Each battery of a driverless cart lies across the frame on two of these supports, one under its front edge and one under its rear edge. The battery is pushed in from the cart's side and must be guided as it goes. All positions are from the middle of the battery's footprint.

- Battery: 400 mm across the cart, 260 mm along it, 9.8 kg. It is held from above by four M6 screws, 424 mm apart across and 168 mm apart along.
- The supports rest on two steel frame rails 40 mm wide, whose corners of 4 mm radius leave flat tops 32 mm wide, centred 248 mm to either side.
- Room: 265 mm to either side, and 155 mm ahead and behind.
- Floor joints give shocks of up to 3 g.
- The frame is welded and then powder coated.
- Yearly need: 80.

A support that also guides the battery wants an L section: a flat leg to lie on and an upright one to run along. I make it of S235, 60 × 30 × 3 mm and 520 mm long, so each end has 28 mm on the flat of its rail for welding. Stock angle won't do: its inner corner is rounded to 3 mm or more, which stands 0.8 mm high where the battery's lower edge runs, and the battery would ride on it. So two flats, 60 × 3 and 27 × 3 mm, are stitch welded from outside, which leaves the inner corner sharp.

The upright leg also carries the load. Each support takes about 48 N over a free span of 464 mm. A flat 60 × 3 mm strip would sag 2.2 mm under that; the angle sags about 0.02 mm. At 3 g the bending moment is 8.4 N m, and the stress about 11 MPa.

The upright leg's inner face stands 131 mm from the battery's middle, 1 mm clear of its side. That puts the screws 50 mm from the angle's back.

A 3 mm leg is thin for M6 threads, so two 9 mm holes, 424 mm apart, take flush rivet nuts. Their countersunk mouths keep the sliding face free.

The part in build123d (millimetres):

```python
"""Battery slide.

X runs across the cart, from the middle of the battery. y = 0 is the angle's back, 134 mm from the battery's middle, and +Y points
toward that middle. z = 0 is the underside, which lies on the rails.
"""

from collections import namedtuple
from build123d import *

LEAD_IN = 0.5  # depth of the countersink at a hole's mouth
TUBE = 40
RAIL_X = 248
RivetNut = namedtuple("RivetNut", "body length thread")  # as set
RIVET_NUTS = {4: RivetNut(6, 8, 5), 5: RivetNut(7, 9, 6), 6: RivetNut(9, 12, 7), 8: RivetNut(11, 14, 9)}
BATTERY = (400, 260, 100)
BATTERY_SCREWS = (424, 168)
SLIDE = (60, 30)
SLIDE_T = 3
BOTTOM = (Align.CENTER, Align.CENTER, Align.MIN)
DOWN = (0, 0, -1)
Bore = namedtuple("Bore", "at along d depth tap sunk", defaults=[False, False])


def facing(origin, z_dir, x_dir=None):
    """A place whose Z points along z_dir."""
    return Location(Plane(origin, x_dir=x_dir, z_dir=z_dir))


def drill(bores):
    """Drills each bore into the piece that is being built."""
    for bore in bores:
        with Locations(facing(bore.at, bore.along)):
            Cylinder(bore.d / 2, bore.depth, align=BOTTOM, mode=Mode.SUBTRACT)
            if bore.sunk:
                Cone(bore.d / 2 + LEAD_IN, bore.d / 2, LEAD_IN, align=BOTTOM, mode=Mode.SUBTRACT)


def for_rivet_nut(at, along, d, wall):
    """A hole in which a rivet nut lies flush."""
    return Bore(at, along, RIVET_NUTS[d].body, wall, sunk=True)


SLIDE_LENGTH, SLIDE_IN = 2 * RAIL_X + TUBE - 16, BATTERY[1] / 2 + 1 + SLIDE_T
SLIDE_BORES = [for_rivet_nut((side * BATTERY_SCREWS[0] / 2, SLIDE_IN - BATTERY_SCREWS[1] / 2, SLIDE_T), DOWN, 6, SLIDE_T) for side in (-1, 1)]

with BuildPart() as slide:
    with BuildSketch(Plane.YZ):
        Polygon((0, 0), (SLIDE[0], 0), (SLIDE[0], SLIDE_T), (SLIDE_T, SLIDE_T), (SLIDE_T, SLIDE[1]), (0, SLIDE[1]), align=None)
    extrude(amount=SLIDE_LENGTH / 2, both=True)
    drill(SLIDE_BORES)

result = slide.part
```
